The shaft of a 100 mm wheel turns in two bearings and is driven by a belt pulley outside one of them. Everything on it must turn as one, yet come apart with hand tools from the pulley's end. The shaft must then leave at the other end, taking the near bearing with it.

Along the shaft, from the wheel's middle, plus toward the pulley:
- Bearings 6003, 17 mm bore: -39.5 to -29.5, and 29.5 to 39.5.
- Hub, 17.02 mm bore: -19 to 19, with a 5 × 5 × 25 key at its middle.
- Spacer, 21 mm outside: 19 to 29.5. There is none on the near side.
- Pulley, 17.02 mm bore: 39.5 to 57, with a 5 × 5 × 12 key at its middle.

Loads: 570 N on the wheel, 250 N sideways at its rim, and 12.5 N m of torque. Indoor use, damp cleaning, 200 a year.

With no spacer on the near side, the shaft itself must fill that gap. A 21 mm collar from -29.5 to -19 stops hub and near bearing. An M8 thread in the far end takes one screw that clamps pulley, inner ring, spacer and hub against the collar. The shaft ends at 56.5, so the screw's washer presses on the pulley and not on the shaft.

The near seat is 17.01 mm, tight in its ring, with a circlip groove outside it. Past the far bearing the shaft drops to 16.99 mm, so that ring slides on easily.

Bending at the middle is about 16 N m. With bore and keyway taken off, the section has some 380 mm³, which gives 42 MPa. Stainless 303 bears that, turns well and needs no coating.

It is turned on a centre, then all seats are ground in one holding; reliefs of 1.3 mm beside the collar let the wheel run out. The 6.8 mm tap drill goes on to 65 mm to save mass.

The model, in build123d:

```python
"""Axle. z runs from the middle of the wheel toward the pulley."""

from build123d import *

LEAD_IN = 0.5  # chamfer of whatever is pushed in
DISH_FLOOR = 19
AXLE_D, AXLE_NEAR, AXLE_FAR = 17, 44.5, 56.5  # j5 in the far bearing
NEAR_JOURNAL_D = AXLE_D + 0.01
PULLEY_SEAT_D = AXLE_D - 0.01
AXLE_RELIEF_D, AXLE_RELIEF_W = 16.6, 1.3  # run-out for grinding on both sides of the collar
AXLE_SCREW_D = 8
AXLE_TAP = 17
AXLE_BORE, AXLE_BORE_L = 6.8, 65  # its tap drill goes on, to lighten the axle
BEARING_W = 10
BEARING_OUT = 39.5
BEARING_IN = BEARING_OUT - BEARING_W
SPACER_D = 21
KEY_W = 5
KEY_SUNK = 3
HUB_KEY_L, PULLEY_KEY_L = 25, 12
CLIP_GROOVE_D = 16.2
CLIP_GROOVE_W = 1.1
LARGE_BOSS, LARGE_W = 1.5, 15
FLANGE_T = 1
LARGE_L = LARGE_BOSS + LARGE_W + FLANGE_T
PULLEY_KEY_AT = BEARING_OUT + LARGE_L / 2
CLIP_GROOVE_AT = -BEARING_OUT - CLIP_GROOVE_W
AXLE_RELIEFS = (-BEARING_IN - AXLE_RELIEF_W, -DISH_FLOOR)


def half_section(points):
    """The sketch that a round piece is revolved from: (radius, height) corners."""
    with BuildSketch(Plane.XZ, mode=Mode.PRIVATE) as section:
        Polygon(*points, align=None)
    return section.sketch


def sleeve_section(bore, outside, start, end, inner_edge=0, outer_edge=0):
    """The section of a plain ring with chamfered ends."""
    r, R, a, b = bore / 2, outside / 2, inner_edge, outer_edge
    corners = [(r, start + a), (r + a, start), (R - b, start), (R, start + b), (R, end - b), (R - b, end), (r + a, end), (r, end - a)]
    return half_section(list(dict.fromkeys(corners)))


near, collar, shaft, seat = NEAR_JOURNAL_D / 2, SPACER_D / 2, AXLE_D / 2, PULLEY_SEAT_D / 2
with BuildPart() as axle:
    revolve(half_section([(0, -AXLE_NEAR), (near - LEAD_IN, -AXLE_NEAR), (near, LEAD_IN - AXLE_NEAR), (near, -BEARING_IN), (collar, -BEARING_IN), (collar, -DISH_FLOOR), (shaft, -DISH_FLOOR),
                          (shaft, BEARING_OUT), (seat, BEARING_OUT), (seat, AXLE_FAR - LEAD_IN), (seat - LEAD_IN, AXLE_FAR), (0, AXLE_FAR)]))
    with Locations((0, 0, AXLE_FAR)):
        CounterSinkHole(AXLE_SCREW_D / 2, AXLE_SCREW_D / 2 + LEAD_IN, AXLE_TAP, counter_sink_angle=60)
        Hole(AXLE_BORE / 2, AXLE_BORE_L)
    revolve(sleeve_section(CLIP_GROOVE_D, SPACER_D, CLIP_GROOVE_AT, CLIP_GROOVE_AT + CLIP_GROOVE_W), mode=Mode.SUBTRACT)
    for start in AXLE_RELIEFS:
        revolve(sleeve_section(AXLE_RELIEF_D, SPACER_D, start, start + AXLE_RELIEF_W), mode=Mode.SUBTRACT)
    with BuildSketch(Plane.XZ.offset(KEY_SUNK - AXLE_D / 2)):
        SlotOverall(HUB_KEY_L, KEY_W, rotation=90)
        with Locations((0, PULLEY_KEY_AT)):
            SlotOverall(PULLEY_KEY_L, KEY_W, rotation=90)
    extrude(amount=-KEY_W, mode=Mode.SUBTRACT)

result = axle.part
```
